- Frame of the left foot of a 19 kg walking soccer robot, used on indoor carpet; 4 a year.
- Datum: the floor under the ankle; x outward, y backward, z up, in mm.
- Two ankle bearing blocks stand at z 20, on M4 screws at x ±11.5, y -35 and 23. Between them stands a stop block, on M3 screws from below at x 0, y ±4.5.
- Two ropes pull upward at x ±35, y 0, with 600 N at most. Each ends in a 6.35 mm ball centred at z 36.5 and must swing fore and aft with the ankle.
- Four force sensors, 14 mm across and 0.2 thick, lie against a ceiling at z 16, at x -51 and 71, y -123 and 49. Below each, a 14.14 mm bush is pressed in from z 4. In it slides a puck, which stands on the floor and presses on the sensor. An M3 countersunk screw from the foot's nearer long side, at z 10, reaches into a groove in the puck and keeps it from falling out.
- A 38 x 44 mm circuit board hangs at z 8.5, on M2.5 screws at x ±14.5, y -5.5.
- Landing force: 560 N. Room: 220 x 170 mm.

The foot must join ankle, ropes and four corner sensors, and stay light because it is swung at the end of the leg. I mill it from a 7075 block, sole first.

It is an open frame of 196 x 146 mm: a rim, a hub under the ankle, and four 11 mm struts to the corners. A groove in each strut leaves two ribs. The front struts rise to z 31 near the ankle, where bending is greatest.

Each corner has 2.5 mm of metal over its sensor. The middle is pocketed to z 10 from below, which makes room for the board.

Two fins, 12 mm thick, rise to z 40 for the ropes. A 6.5 mm bore from below lets the ball in, and a 5.6 mm throat holds it. Flared for the rope's swing, it leaves a lip 0.55 mm thick at the bore's edge: 600 N / (π x 6.5 x 0.55) = 53 MPa of shear. The lip's inner edge is only 0.1 mm thick and will bed in round the ball.

CAD program (CadQuery, mm):

```python
"""Left foot."""

import math
import cadquery as cq

T8 = 7.94
CLEAR = {2.5: 2.9, 3: 3.4, 4: 4.5, 5: 5.5, 6: 6.6}  # ISO 273 clearance holes
CBORE = {2.5: 5, 3: 6, 4: 7.5, 5: 9}
ROLL_LEVER = 35
LUG_Y = (-30, 19)
LUG_SCREW_X = 11.5
COLUMN_D = 10
FIN_X, FIN_HALF, FIN_Z, FIN_FLOOR = (22, 30, ROLL_LEVER + 6.5), 6, 40, 38
BALL_THROAT = 5.6
THROAT_FLARE = 1.9
BUFFER_SCREWS = [(0, -4.5), (0, 4.5)]
FOOT_X, FOOT_Y, RIM, TOE_RIM, GUSSET, STRUT, STRUT_GROOVE = (-63, 83), (-135, 61), 4, 7, 38, 11, 5.6
SOLE_Z, BELLY_Z, GROOVE_Z, GUSSET_Z, FOOT_TOP, PROW_Z, RAMP_Y = 4, 10, 14, 18.5, 20, 31, (-106, -48, -40.5)
PUCKS = [(x, y) for x in (FOOT_X[0] + 12, FOOT_X[1] - 12) for y in (FOOT_Y[0] + 12, FOOT_Y[1] - 12)]
TOE_ROUND, ARCH, ARCH_ENDS, HEEL_NOTCH, HEEL_NOTCH_Z = 4, 1.5, (28, 40), (52, 63), 16.5  # the rim is arched between its corners: how high, and how far from them in x and y
GUSSET_SCREWS = [(x + math.copysign(3, x), y + 11) for x, y in PUCKS if y < 0]
PUCK_BORE = 14.1
PUCK_TOP = 15.8
SENSOR_T = 0.2
KEEPER_Z = 10
TAIL_GROOVE_Z = 7
FOOT_BOARD_Y = -5.5
FOOT_BOARD_Z = 8.5
FOOT_BOARD_HOLES = [(-14.5, 0), (14.5, 0)]


def both_x(points):
    """An outline from its +x half."""
    return [*points, *[(-p[0], *p[1:]) for p in reversed(points)]]


def pad(points, z0, z1, r=0):
    """An upright prism with corners of radius r."""
    prism = cq.Workplane("XY", origin=(0, 0, z0)).polyline(points).close().extrude(z1 - z0)
    return prism.edges("|Z").fillet(r) if r else prism


def corners(x0, x1, y0, y1):
    return [(x0, y0), (x1, y0), (x1, y1), (x0, y1)]


def block(x0, x1, y0, y1, z0, z1, r=0):
    return pad(corners(x0, x1, y0, y1), z0, z1, r)


def rods(points, d, z0, z1):
    """Upright cylinders, for bosses and holes."""
    return cq.Workplane("XY", origin=(0, 0, z0)).pushPoints(points).circle(d / 2).extrude(z1 - z0)


def slot(center, end, width, z0, z1):
    """An upright slot from its middle and the centre of one of its round ends."""
    half = end - center
    angle = math.degrees(math.atan2(half.y, half.x))
    return (
        cq.Workplane("XY", origin=(0, 0, z0))
        .pushPoints([(center.x, center.y)])
        .slot2D(2 * half.Length + width, width, angle)
        .extrude(z1 - z0)
    )


LUG_SCREWS = [(x, y) for x in (-LUG_SCREW_X, LUG_SCREW_X) for y in (LUG_Y[0] - COLUMN_D / 2, LUG_Y[1] + T8 / 2)]
BALL_SEATS = both_x([(ROLL_LEVER, 0)])


def inside_rim():
    """Leaves a gusset for the sensor at each corner."""
    (x0, x1), (y0, y1) = FOOT_X, FOOT_Y
    side, toe = GUSSET - RIM, GUSSET - TOE_RIM
    return [(x0 + RIM, y0 + side), (x0 + toe, y0 + TOE_RIM), (x1 - toe, y0 + TOE_RIM), (x1 - RIM, y0 + side), (x1 - RIM, y1 - side), (x1 - side, y1 - RIM), (x0 + side, y1 - RIM), (x0 + RIM, y1 - side)]


def strut_root(x, y):
    return (math.copysign(11, x), -42) if y < 0 else (math.copysign(22, x), 14)


def gusset(x, y):
    """The corner over a puck, inside the rim."""
    inward, back = -math.copysign(1, x), -math.copysign(1, y)
    side, end = FOOT_X[x > 0] + inward * RIM, FOOT_Y[y > 0] + back * (RIM if y > 0 else TOE_RIM)
    return corners(side, side + inward * GUSSET, end, end + back * GUSSET)


def foot_plan(z0, z1):
    """A rim, and a hub with four struts to its corners."""
    proud = [(FIN_X[2], -FIN_HALF), (FIN_X[2], FIN_HALF), (19, 30)]  # hub corners that stay sharp
    windows = pad(inside_rim(), z0, z1).cut(pad(both_x([(19, -52), (22, -18), *proud]), z0, z1))
    for x, y in PUCKS:
        root = strut_root(x, y)
        strut = (
            cq.Workplane("XY")
            .transformed(
                offset=((x + root[0]) / 2, (y + root[1]) / 2, z0),
                rotate=(0, 0, math.degrees(math.atan2(y - root[1], x - root[0]))),
            )
            .rect(math.dist((x, y), root), STRUT)
            .extrude(z1 - z0)
        )
        windows = windows.cut(strut)
    windows = (
        windows.edges("|Z")
        .filter(lambda e: all(math.dist((abs(e.Center().x), e.Center().y), p) > 0.01 for p in proud))
        .fillet(3.5)
    )
    return block(*FOOT_X, *FOOT_Y, z0, z1, 5).cut(windows)


def make_left_foot():
    """Heights are from the floor. The front struts rise to the ankle, and the corners are sunk inside the rim. Each roll rope ends in a ball, which swivels under the top of a fin."""
    (x0, x1), (y0, y1) = FOOT_X, FOOT_Y
    ramp = (
        cq.Workplane("YZ", origin=(x0 + 8, 0, 0))
        .polyline([(RAMP_Y[0], FOOT_TOP), (RAMP_Y[1], PROW_Z), (RAMP_Y[2], PROW_Z), (RAMP_Y[2], FOOT_TOP)])
        .close()
        .extrude(x1 - x0 - 16)
    )
    prow = foot_plan(FOOT_TOP, PROW_Z).intersect(ramp)
    profile = (
        cq.Workplane("YZ", origin=(x0, 0, 0))
        .polyline([(y0, SOLE_Z), (y0, FOOT_TOP), (y0 + TOE_RIM, FOOT_TOP), (y0 + TOE_RIM, PROW_Z), (y1, PROW_Z), (y1, SOLE_Z)])
        .close()
        .extrude(x1 - x0)
        .edges(cq.selectors.NearestToPointSelector(((x0 + x1) / 2, y0, FOOT_TOP)))
        .fillet(TOE_ROUND)
    )
    piece = foot_plan(SOLE_Z, FOOT_TOP).union(prow).intersect(profile)
    for s in (1, -1):
        fin = (
            cq.Workplane("XZ")
            .polyline([(s * FIN_X[0], FOOT_TOP), (s * FIN_X[1], FIN_Z), (s * FIN_X[2], FIN_Z), (s * FIN_X[2], FOOT_TOP)])
            .close()
            .extrude(FIN_HALF, both=True)
        )
        piece = piece.union(fin)
    piece = (
        piece.cut(pad(inside_rim(), SOLE_Z, BELLY_Z, 7))
        .cut(block(x0 + ARCH_ENDS[0], x1 - ARCH_ENDS[0], y0, y1, SOLE_Z, SOLE_Z + ARCH))
        .cut(block(x0, x1, y0 + ARCH_ENDS[1], y1 - ARCH_ENDS[1], SOLE_Z, SOLE_Z + ARCH))
        .cut(block(*HEEL_NOTCH, y1 - 2 * RIM, y1 + RIM, HEEL_NOTCH_Z, FOOT_TOP, 3.5))
    )
    for x, y in PUCKS:
        piece = piece.cut(pad(gusset(x, y), GUSSET_Z, PROW_Z, 3.5))
        puck, root = cq.Vector(x, y), cq.Vector(*strut_root(x, y))
        along = (root - puck).normalized()
        # leaves two ribs on each strut
        piece = piece.cut(slot((puck + root) * 0.5 + along * 4, root - along * 10, STRUT_GROOVE, GROOVE_Z, PROW_Z))
    studs = [(x, y + FOOT_BOARD_Y) for x, y in FOOT_BOARD_HOLES]
    piece = (
        piece.union(rods(studs, 6, FOOT_BOARD_Z, BELLY_Z))
        .cut(rods(studs, 2.5, FOOT_BOARD_Z, FOOT_BOARD_Z + 8))
        .cut(rods(GUSSET_SCREWS, 3, GUSSET_Z - 7, GUSSET_Z))
        .cut(rods(PUCKS, PUCK_BORE, SOLE_Z, PUCK_TOP + SENSOR_T))
    )
    for reach, top in ((2.1, PUCK_TOP + SENSOR_T), (4, TAIL_GROOVE_Z)):  # grooves for the sensors' tails
        for x, y in PUCKS:
            middle = cq.Vector(x - math.copysign(reach, x), y - math.copysign(reach, y))
            piece = piece.cut(slot(middle, cq.Vector(x, y), 5.6, SOLE_Z, top))
    for x, s in zip(FOOT_X, (-1, 1)):  # screws that reach into the pucks' grooves
        side = cq.Plane(origin=(x, 0, KEEPER_Z), xDir=(0, 1, 0), normal=(s, 0, 0))
        piece = (
            piece.copyWorkplane(cq.Workplane(side))
            .pushPoints([(py, 0) for px, py in PUCKS if s * px > 0])
            .cskHole(3, 3 + 2 * 1.86, 90, 6)
        )
    piece = (
        piece.cut(rods(LUG_SCREWS, 4, BELLY_Z, FOOT_TOP))
        .cut(rods(BALL_SEATS, 6.5, BELLY_Z, FIN_FLOOR))
        .copyWorkplane(cq.Workplane("XY", origin=(0, 0, FIN_Z)))
        .pushPoints(BALL_SEATS)
        .cskHole(BALL_THROAT, BALL_THROAT + 2 * THROAT_FLARE, 90, FIN_Z - FIN_FLOOR)
    )
    return piece.cut(rods(BUFFER_SCREWS, CLEAR[3], BELLY_Z, FOOT_TOP)).cut(rods(BUFFER_SCREWS, CBORE[3], BELLY_Z, BELLY_Z + 3.5))


result = make_left_foot()
```
